Beside its shaft holder, a robot's tool has a free arm to which the customer clamps a gauge or a stop. This is that arm.

- It stands in a slot of 15.3 × 8.3 mm that runs right through a 6 mm plate, and is welded there. The plate lies on the robot's flange, whose face is z = 0, and the slot's centre is 42 mm from the flange's axis, its long side pointing away from it.
- It must not touch the flange under the plate.
- The free end has to be at least 140 mm from the flange's face and 130 mm from its axis.
- A gauge there weighs up to 0.5 kg and may sag by 0.2 mm at most, whichever way the robot holds it.
- 3,000 a year; no bending tools for thick bar.

The end has to be well out and well to the side, so the bar is cranked. It rises straight to a knee at z 45, then leans outward by 42° for 154 mm. That puts its end 159 mm from the face and 145 mm from the axis.

The crank lies in the plane of the 15 mm width, the hard way to bend a flat bar. Cut by laser from 8 mm plate, it needs no bending at all. I use 42CrMo4, like the plate's. This steel hardens and can crack beside a weld that cools fast, so bar and plate are preheated to about 250 °C and left to cool slowly after welding.

The root goes 5 mm into the 6 mm plate and so ends 1 mm above the level of the flange's face.

Held sideways, the gauge's 4.9 N bends the 8 mm thickness. With a stiffness section of 15 × 8³ / 12 = 640 mm⁴, less 7 for the broken edges, and 198 mm of length, the end sags by about 0.1 mm. The knee is rounded to 4 mm and the end corners to 2, for the hands that clamp things on. That alone would leave the edges of both faces sharp, along the bar and across its free end, so they are broken by 0.5 mm all round after cutting.

The model, in CadQuery:

```python
"""Short tool bar. A cranked flat bar; its knee is the origin, and its root points down y."""

import math
import cadquery as cq

Z = cq.Vector(0, 0, 1)
PLATE_T = 6
BAR_W = 15
BAR_T = 8
BAR_KNEE = 45
BAR_ANGLE = 42
SHORT_BAR = 154
TENON = 5
length = SHORT_BAR

along = cq.Vector(math.sin(math.radians(BAR_ANGLE)), math.cos(math.radians(BAR_ANGLE)), 0)
side = along.cross(Z) * (BAR_W / 2)
mitre = cq.Vector(1, -math.tan(math.radians(BAR_ANGLE / 2)), 0) * (BAR_W / 2)
root = PLATE_T - TENON - BAR_KNEE

bar = (
    cq.Workplane("XY")
    .polyline([
        (-BAR_W / 2, root),
        (BAR_W / 2, root),
        mitre,
        along * length + side,
        along * length - side,
        mitre * -1,
    ])
    .close()
    .extrude(BAR_T)
)
bar = bar.edges("|Z").sort(lambda e: e.Center().Length)[:2].fillet(4)
bar = bar.edges("|Z").sort(lambda e: (e.Center() - along * length).Length)[:2].fillet(2)
bar = bar.faces("<Z or >Z").edges().chamfer(0.5)  # hands grip the bar here

result = bar
```
